- Rear third of the instrument deck of a hexagonal lander. Datum: the lander's axis, y to the rear, in mm.
- The next panel ends at y = 241. On the rear and right outer sides, frame tubes stand 764 from the axis, square to that side of the hexagon. Upright posts, 40 in diameter, stand at (±450, 779).
- It lies on titanium beams, with M8 threads at (±390, 365) and (±390, 690).
- It holds a 43 kg weight by M8 bolts at (615, 286) and (445, 580), and one side of a 35 kg housing by M8 bolts at (−220, 405) and (−470, 405).
- A 6 mm rope drops through it, plumb at (95, 625) below and drawn from above toward (0, 680).
- Water must pass freely as it sinks, rises and is hoisted.
- 2 °C and 42 MPa at depth; 50 °C in the sun.
- Two a year.

Polyethylene sheet, 15 mm thick, does not corrode, weighs nothing in water and is kind to rope and cables. A router cuts the whole panel without tooling.

Its price is movement. It shrinks 0.75% more than the titanium at depth, 6 mm at the screws 793 mm from the axis. Each screw therefore holds a flanged bush, and the panel floats under it in a 16.4 mm slot that points at the axis and gives 7 mm each way. A recess sinks the flange. Bolts for equipment get 11 mm holes for the same reason.

The outer edge lies 758 mm from the axis. In the sun it grows 4.5 mm, still short of the frame tubes at 764. The two rear corners are rounded to 20 mm for the posts, which begin 880 mm from the axis: they reach 872 mm, and 877 mm in the sun. The front edge leaves 2 mm to the next panel.

Holes of 80 mm on a 140 mm triangular grid let the water through, left out where they would meet screws, bolts or rope, or reach over the middle of the beams at x = ±390. The rope's hole is 14 mm, set so that the rope runs down one side, with a 4 mm round on top against chafe.

The part in build123d (millimetres):

```python
"""Rear deck."""

import math
from build123d import *

SIDE = 900
APOTHEM = SIDE * math.cos(math.radians(30))
DECK_RING_Z = 375
SLOT_RAIL_Z = 1700
SLOT_RAIL_W = 30
BEAM_H = 60
LONG_BEAM_X = 390
DECK_SEAM_Y, LEVER_BEAM_Y = 242, 500
DECK_APOTHEM, DECK_T, DECK_GAP, DECK_CORNER_R = 758, 15, 2, 20
DECK_Z = DECK_RING_Z + BEAM_H / 2
DECK_TOP = DECK_Z + DECK_T
DRAIN_D, DRAIN_PITCH, DRAIN_WEB = 80, 140, 14
DECK_SCREW_Y = (180, 365, 690)
FLOAT, FLOAT_PLAY = 7, 0.2  # travel each way; play beside a bush, and under its flange
FLOAT_BUSH_D, FLOAT_FLANGE_D, FLOAT_FLANGE_T = 16, 30, 3
DECK_BOLT_HOLE = 11  # leaves the deck room to shrink under battery, weights and saddles
ROPE_HOLE_D, ROPE_HOLE_ROUND = 14, 4  # fairlead that brings the rope into its sheave's plane
SINK_D = 18
BEACON_FLANGE_T = 8
BALLAST_T = 50
ROPE_D, ROPE_X = 6, 95
ROPE_ARM = 125
TRIM_BOLT_X = (-170, 170)
RELEASE_D = 130
RELEASE_Z = 1490
HOUSING_D = 180
BASE_T = 6
BASE_BOLTS = (147, 70)
SADDLES = {  # bore, width, height of the axis, thickness, and the bolts' seats above the axis
    "Release saddle": (RELEASE_D, 210, 84, 50, 30),
    "Housing saddle": (HOUSING_D, 240, 105, 40, 45),
    "Camera saddle": (90, 140, 65, 50, 40),
    "Probe saddle": (60, 110, 50, 50, 35),
    "Compensator saddle": (110, 160, 75, 50, 40),
}
SADDLE_EDGE = 15  # from a saddle's end to its bolt
RELEASE_Y = APOTHEM - SLOT_RAIL_W / 2 - SADDLES["Release saddle"][2]
BATTERY_AT, ALTIMETER_AT = (-503, -122, 0), (535, -345, 10)
TRIMS = [((-440, -535, -60), 1), ((530, 433, -60), 2)]  # place and plates; the second stack levels the lander in water
HOUSINGS = [((-150, 300, 180), (70, 320)), ((195, -322, 130), (80, 340))]  # controller and recorder, and their saddles' places along them
INSTRUMENTS = {  # saddle, place, length, and the saddle's place along it
    "CTD probe": ("Probe saddle", [(-5, -575, 130)], 300, 210),
    "Oxygen probe": ("Probe saddle", [(62, -455, 130)], 250, 130),
    "Lamp": ("Probe saddle", [(535, -182, -30), (659, 32, -30)], 190, 125),  # lamps and camera look out from the deck's rim, so that it casts no shadow
    "Camera": ("Camera saddle", [(526, -38, -30)], 270, 150),
    "Compensator": ("Compensator saddle", [(-170, 142, 0)], 330, 190),
}
INSTRUMENT_SADDLES = ("Camera saddle", "Probe saddle", "Compensator saddle")
ALTIMETER_FLANGE_D = 140
ALTIMETER_PCD = 116
FLIP = Rot(180, 0, 0)
ALONG_X, ALONG_Y = Rot(0, 90, 0), Rot(-90, 0, 0)


def polar(radius, count, start=0):
    return [(radius * math.cos(math.radians(start + 360 * k / count)), radius * math.sin(math.radians(start + 360 * k / count))) for k in range(count)]


def corners(half_x, half_y):
    return [(x, y) for x in (-half_x, half_x) for y in (-half_y, half_y)]


def rims(part, d, *levels):
    """The round edges of that diameter at those heights."""
    return [e for e in part.edges().filter_by(GeomType.CIRCLE) if abs(e.radius - d / 2) < 1e-3 and any(abs(e.arc_center.Z - z) < 1e-3 for z in levels)]


def saddle_bolt_x(name):
    return SADDLES[name][1] / 2 - SADDLE_EDGE


DECK_SCREWS = [(x, s * y) for x in (-LONG_BEAM_X, LONG_BEAM_X) for s in (-1, 1) for y in DECK_SCREW_Y]
ROPE_LEADS = [Vector(ROPE_X, s * (LEVER_BEAM_Y + ROPE_ARM)) for s in (-1, 1)]  # plumb over the sheaves' grooves; each release draws its rope to that side of its hole
ROPE_HOLES = [tuple(lead - (Vector(0, s * RELEASE_Y) - lead).normalized() * (ROPE_HOLE_D - ROPE_D) / 2)[:2] for lead, s in zip(ROPE_LEADS, (-1, 1))]
DECK_PANELS = {"Front deck": (-DECK_APOTHEM, -DECK_SEAM_Y - DECK_GAP / 2), "Middle deck": (DECK_GAP / 2 - DECK_SEAM_Y, DECK_SEAM_Y - DECK_GAP / 2), "Rear deck": (DECK_SEAM_Y + DECK_GAP / 2, DECK_APOTHEM)}


def on_deck(x, y, heading, height=0):
    return Pos(x, y, DECK_TOP + height) * Rot(0, 0, heading)


def lying(place, saddle):
    """A round unit in its saddle: z along its heading, x down."""
    return on_deck(*place, SADDLES[saddle][2]) * ALONG_X


HOUSING_AXES = [lying(place, "Housing saddle") for place, _ in HOUSINGS]
INSTRUMENT_AXES = {name: [lying(place, saddle) for place in places] for name, (saddle, places, _, _) in INSTRUMENTS.items()}
RELEASES = [Rot(0, 0, turn) * Pos(0, -RELEASE_Y, RELEASE_Z) for turn in (0, 180)]
SADDLE_UP = Rot(0, -90, 0) * Rot(0, 0, 90)  # from a lying unit to its saddle: z up, y along the unit
SADDLE_CENTRES = {
    "Release saddle": [release * Pos(0, 0, SLOT_RAIL_Z - RELEASE_Z) * ALONG_Y for release in RELEASES],
    "Housing saddle": [axis * Pos(0, 0, z) * SADDLE_UP for axis, (_, places) in zip(HOUSING_AXES, HOUSINGS) for z in places],
    **{saddle: [axis * Pos(0, 0, z) * SADDLE_UP for name, (kind, _, _, z) in INSTRUMENTS.items() if kind == saddle for axis in INSTRUMENT_AXES[name]] for saddle in INSTRUMENT_SADDLES},
}


def saddle_seats(name):
    return [centre * Pos(s * saddle_bolt_x(name), 0, SADDLES[name][4]) for centre in SADDLE_CENTRES[name] for s in (-1, 1)]


SADDLE_GRIP = {name: height + shoulder for name, (_, _, height, _, shoulder) in SADDLES.items()}
RELEASE_GRIP = SADDLE_GRIP["Release saddle"] + SLOT_RAIL_W
THROUGH_BOLTS = {  # M8: length, grip, and where each head's washer lies
    "Release saddle bolt": (160, RELEASE_GRIP, [seat * Pos(0, 0, -RELEASE_GRIP) * FLIP for seat in saddle_seats("Release saddle")]),
    **{f"{name} bolt": (length, SADDLE_GRIP[name] + DECK_T, saddle_seats(name)) for name, length in (("Housing saddle", 180), ("Camera saddle", 140), ("Probe saddle", 120), ("Compensator saddle", 150))},
    "Battery bolt": (35, BASE_T + DECK_T, [on_deck(*BATTERY_AT, BASE_T) * Pos(x, y) for x, y in corners(*BASE_BOLTS)]),
    "Altimeter bolt": (40, BEACON_FLANGE_T + DECK_T, [on_deck(*ALTIMETER_AT, BEACON_FLANGE_T) * Pos(x, y) for x, y in polar(ALTIMETER_PCD / 2, 3)]),
    **{
        name: (30 + plates * BALLAST_T, plates * BALLAST_T + DECK_T, [on_deck(*place, plates * BALLAST_T) * Pos(x, 0) for x in TRIM_BOLT_X])
        for name, (place, plates) in zip(("Trim bolt", "Long trim bolt"), TRIMS)
    },
}
DECK_BOLTS = [(seat.position.X, seat.position.Y) for name, (_, _, seats) in THROUGH_BOLTS.items() if name != "Release saddle bolt" for seat in seats]


def drain_holes():
    """A triangular grid, less the holes that would reach over a long beam's axis, or cut an edge or another hole."""
    row = DRAIN_PITCH * math.cos(math.radians(30))
    grid = [((i + 0.5 * (j % 2)) * DRAIN_PITCH, s * (j - 5.5) * row) for s in (-1, 1) for j in range(6) for i in range(-7, 7)]
    taken = [(p, SINK_D) for p in DECK_BOLTS] + [(p, FLOAT_RECESS_W + 2 * FLOAT) for p in DECK_SCREWS] + [(p, DRAIN_D) for p in ROPE_HOLES] + [(ALTIMETER_AT[:2], ALTIMETER_FLANGE_D)]
    reach = DECK_APOTHEM - DRAIN_D / 2 - 2 * DRAIN_WEB
    return [
        (x, y)
        for x, y in grid
        if all(x * u + y * v < reach for u, v in polar(1, 6, 30)) and abs(abs(x) - LONG_BEAM_X) > DRAIN_D / 2 and all(math.dist((x, y), p) > (DRAIN_D + d) / 2 + DRAIN_WEB for p, d in taken)
    ]


def on_panel(name, points):
    return [p for p in points if DECK_PANELS[name][0] < p[1] < DECK_PANELS[name][1]]


FLOAT_SLOT_W, FLOAT_RECESS_W, FLOAT_RECESS_DEPTH = FLOAT_BUSH_D + 2 * FLOAT_PLAY, FLOAT_FLANGE_D + 4 * FLOAT_PLAY, FLOAT_FLANGE_T + FLOAT_PLAY


def float_slots(points, width, z=0):
    """Slots that point at the lander's axis."""
    with BuildSketch(Plane.XY.offset(z)) as slots:
        with Locations(*[Pos(x, y) * Rot(0, 0, math.degrees(math.atan2(y, x))) for x, y in points]):
            SlotCenterToCenter(2 * FLOAT, width)
    return slots.sketch


name = "Rear deck"

front, back = DECK_PANELS[name]
with BuildPart() as deck:
    with BuildSketch() as plan:
        RegularPolygon(DECK_APOTHEM, 6, major_radius=False)
        fillet(plan.vertices(), DECK_CORNER_R)
        with Locations((0, (front + back) / 2)):
            Rectangle(2 * SIDE, back - front, mode=Mode.INTERSECT)
        for d, points in ((DRAIN_D, drain_holes() + [ALTIMETER_AT[:2]]), (ROPE_HOLE_D, ROPE_HOLES), (DECK_BOLT_HOLE, DECK_BOLTS)):
            if on_panel(name, points):
                with Locations(*on_panel(name, points)):
                    Circle(d / 2, mode=Mode.SUBTRACT)
    extrude(amount=DECK_T)
    if on_panel(name, ROPE_HOLES):
        fillet(rims(deck, ROPE_HOLE_D, DECK_T), ROPE_HOLE_ROUND)
    for width, depth in ((FLOAT_SLOT_W, DECK_T), (FLOAT_RECESS_W, FLOAT_RECESS_DEPTH)):
        extrude(float_slots(on_panel(name, DECK_SCREWS), width, DECK_T), amount=-depth, mode=Mode.SUBTRACT)

result = deck.part
```
